Each wheel of a 12 kg robot is driven by a gearmotor whose small shaft must not carry the wheel. This part holds the two bearings that do. Distances run outward from the side rail's outer face, along the axle.

- The motor's 12 mm boss stands 2 mm proud of the rail and sets the centre.
- Pilot bearing, 12 x 24 x 6 mm, at 3 to 9 mm; it must float.
- Wheel bearing, 15 x 28 x 7 mm, at 28 to 35 mm; it locates the axle. A 2 mm ring closes the outer end.
- Three M3 threads in the rail on a 40 mm circle, at 30, 150 and 270 degrees.
- The rail's face is 62 mm high, with the axle in its middle.
- Two set screws in the turning coupling, both 13 mm out and square to each other, must be reached with a key after assembly.
- Load at the tyre, 52 mm out: 30 N down, and 24 N sideways at 70 mm radius.
- Twenty a year, indoors.

The tyre's two loads add up at the outer bearing: 30 x 46 / 25.5 + 24 x 70 / 25.5 = 120 N. That is light, so alignment decides the part, and I turn it from 6061-T6 with both bearing bores and the 12.1 mm pilot bore in one chucking.

The body is 48 mm in diameter and 35 mm long. The 28 mm bore is 7 mm deep, so the wheel bearing is held between its shoulder and the closing ring. The 24 mm bore runs on down to a 2.5 mm floor. The pilot bearing starts at 3 mm, so it has 0.5 mm to float.

Three 3.4 mm holes run the full length, and long screws clamp ring and seat to the rail together. They leave 4.3 mm of wall to the larger bore and 2.3 mm outside. A 5 mm radial hole at 13 mm, between the bearings, lets the key in; a quarter turn of the coupling brings the other screw under it. Lead-in chamfers of 0.5 mm help the bearings start.

CAD program (CadQuery, mm):

```python
"""Bearing seat. Its two bearings carry the wheel, so that the gearbox gives torque only."""

import math
import cadquery as cq

CLEAR = {3: 3.4, 4: 4.5, 5: 5.5}  # ISO 273 clearance holes
LEAD = 0.5  # lead-in chamfer on seats and spigots


def ring(d, count, start=0):
    """Even places on a circle of diameter d."""
    return [(d / 2 * math.cos(a), d / 2 * math.sin(a)) for a in (math.radians(start + 360 * k / count) for k in range(count))]


BOSS_BORE = 12.1
WHEEL_BEARING, PILOT_BEARING = (15, 28, 7, 20), (12, 24, 6, 16.6)  # 6902 locates, 6901 floats: bore, outside, width, inner ring
SEAT_D, SEAT_H, SEAT_FLOOR, SEAT_PCD, KEY_WAY = 48, 35, 2.5, 40, 5
SEAT_SCREWS = ring(SEAT_PCD, 3, 30)
COUPLING_Z = 3
COUPLING_SET = 10

seat = (
    cq.Workplane("XY")
    .circle(SEAT_D / 2)
    .extrude(SEAT_H)
    .faces(">Z")
    .workplane(origin=(0, 0, SEAT_H))
    .hole(WHEEL_BEARING[1], WHEEL_BEARING[2])
    .faces(">Z")
    .workplane(origin=(0, 0, SEAT_H))
    .hole(PILOT_BEARING[1], SEAT_H - SEAT_FLOOR)
    .faces(">Z")
    .workplane(origin=(0, 0, SEAT_H))
    .hole(BOSS_BORE)
)
seat = (
    seat.faces("|Z")
    .faces(">Z[-2]")
    .edges(cq.selectors.RadiusNthSelector(0))
    .chamfer(LEAD)
)
seat = seat.faces("<Z or >Z").edges().chamfer(LEAD)
seat = (
    seat.faces(">Z")
    .workplane(origin=(0, 0, SEAT_H))
    .pushPoints(SEAT_SCREWS)
    .hole(CLEAR[3])
)

# way for the key to the coupling's set screws
key_way = (
    cq.Workplane("ZX")
    .center(COUPLING_Z + COUPLING_SET, 0)
    .circle(KEY_WAY / 2)
    .extrude(SEAT_D)
)

result = seat.cut(key_way)
```
